This piece carries a small humanoid's trunk on its two hip drives. Zero is the hip axis, midway between the drives; x runs along the axis and z is up.

Each drive is a 60 mm square case with corners turned to 72, from x = 1 to x = 56 on either side. Its top flat, at z = 30, has M4 threads at x = 43.5 and 34, y = ±16.5. Above, the waist drive's output flange looks down at z = 38. It is 44 across at its nose, with six M4 threads on a 38 circle, the first on the x axis, and two 3 mm dowels at y = ±19 that stand 3 out. The waist drive's case begins at z = 40 and turns over you.

Each hip drive can react with 36 N m about x, and the waist with 36 N m about z. The waist joint is screwed up before the hip drives go in. Indoor use; 100 a year.

Between the cases' flats and the turning waist drive there are 10 mm. I use 9: a 7 mm plate, 112 x 60, on 2 mm pads that bear only at the outer ends, from x = 29 to 56. The middle stays clear of the cases.

The waist's six screws go in from below, countersunk, before the hip drives cover them. A 44 mm pilot, 1 deep, centres the flange. The eight hip screws sit in counterbores with 4 mm of metal under the heads, so the heads end below the top face.

Horns at the ends follow the cases' turned corners and embrace them. A hip's 36 N m twists the plain 60 x 7 section with about 36,000 / (0.31 x 60 x 49) = 40 MPa, which 6061-T6 bears easily.

It is milled from two sides: pads and horns first, then pilot and counterbores. The four inside corners where a horn's end meets its pad, at x = ±38, y = ±21, have a 3 mm radius, since no end mill leaves them sharp, and that stays clear of the cases. A 26 mm bore in the middle saves weight.

The model, in CadQuery:

```python
"""Upper pelvis plate. Joins the two hip pitch modules from above, and sits on the waist's flange."""

import cadquery as cq

LEAD = 0.3  # lead-in chamfer
EDGE = 0.8  # width of the horns' tips
PRESS = 0.02
CORNER = 3  # inside corners that a 5 mm cutter leaves
CLEARANCE = 4.5  # M4
SUNK_HEAD = 2.24  # ISO 10642, times the thread
COUNTERBORE = 8  # M4
PROUD = 2  # the flange beyond the case
PILOT = 1  # the flange in its link
RING_NUT_PITCH = 0.5
SIDE_HOLE_X, SIDE_HOLE_ROWS = 16.5, (-14.5, -24)  # M4 in the y flats of a large module

# Large module
SIDE = 60  # across the flats
LENGTH = 57
HUB = 45  # the flange, and the bore of its bearing
BOLT, BOLT_R = 4, 19
DOWEL, DOWEL_R = 3, 19

PELVIS_GAP = 2  # between the two hip pitch modules
SADDLE_PAD, SADDLE_T, SADDLE_HORN, SADDLE_FLAT = 2, 7, 18, 21
SADDLE_GRIP = 4  # metal under the heads of the M4 screws
HIP_FLANGE_X = PELVIS_GAP / 2 + LENGTH
SADDLE_TOP = SIDE / 2 + SADDLE_PAD + SADDLE_T

flat = SIDE / 2
under = flat + SADDLE_PAD
tip = SADDLE_FLAT + EDGE
end = HIP_FLANGE_X - PROUD
pad = HIP_FLANGE_X + SIDE_HOLE_ROWS[1] - BOLT - 1

# Pads bear on the modules' flats, and horns reach round their corners
pads = (
    cq.Workplane("XY", origin=(0, 0, flat))
    .rarray(end + pad, 1, 2, 1)
    .rect(end - pad, SIDE)
    .extrude(SADDLE_PAD)
)
half = [(SADDLE_FLAT, flat), (flat - EDGE, tip), (flat, tip), (flat, under)]
horn = (
    cq.Workplane("YZ", origin=(end - SADDLE_HORN, 0, 0))
    .polyline(half + [(-y, z) for y, z in reversed(half)])
    .close()
    .extrude(SADDLE_HORN)
)

# Narrows the pads up to the horns' ends, and leaves the cutter's radius there
pockets = (
    cq.Workplane("XY", origin=(0, 0, flat))
    .rarray(1, SIDE + SADDLE_FLAT, 1, 2)
    .rect(2 * (end - SADDLE_HORN), SIDE - SADDLE_FLAT)
    .extrude(SADDLE_PAD)
    .edges("|Z")
    .fillet(CORNER)
)

plate = (
    cq.Workplane("XY", origin=(0, 0, under))
    .box(2 * end, SIDE, SADDLE_T, centered=(True, True, False))
    .union(pads)
    .union(horn)
    .union(horn.mirror("YZ"))
    .cut(pockets)
)

top = cq.Workplane("XY", origin=(0, 0, SADDLE_TOP))
bottom = cq.Workplane(cq.Plane(origin=(0, 0, under), xDir=(1, 0, 0), normal=(0, 0, -1)))
screws = [
    (s * (HIP_FLANGE_X + row), j * SIDE_HOLE_X)
    for s in (1, -1)
    for row in SIDE_HOLE_ROWS
    for j in (1, -1)
]

# Pilot, screw holes and dowel holes of the waist's flange
plate = (
    plate.copyWorkplane(top)
    .circle(HUB / 2 - RING_NUT_PITCH)
    .cutBlind(-PILOT)
    .faces(">Z")
    .edges("%CIRCLE")
    .chamfer(LEAD)
)
plate = (
    plate.copyWorkplane(bottom)
    .polarArray(BOLT_R, 0, 360, 6)
    .cskHole(CLEARANCE, SUNK_HEAD * BOLT, 90)
)
plate = (
    plate.copyWorkplane(top)
    .pushPoints([(0, DOWEL_R), (0, -DOWEL_R)])
    .hole(DOWEL + PRESS)
)
plate = plate.copyWorkplane(top).pushPoints([(0, 0)]).hole(2 * BOLT_R - 3 * BOLT)

# Screws into the hip pitch modules
plate = (
    plate.copyWorkplane(top)
    .pushPoints(screws)
    .cboreHole(CLEARANCE, COUNTERBORE, SADDLE_T + SADDLE_PAD - SADDLE_GRIP)
)

result = plate
```
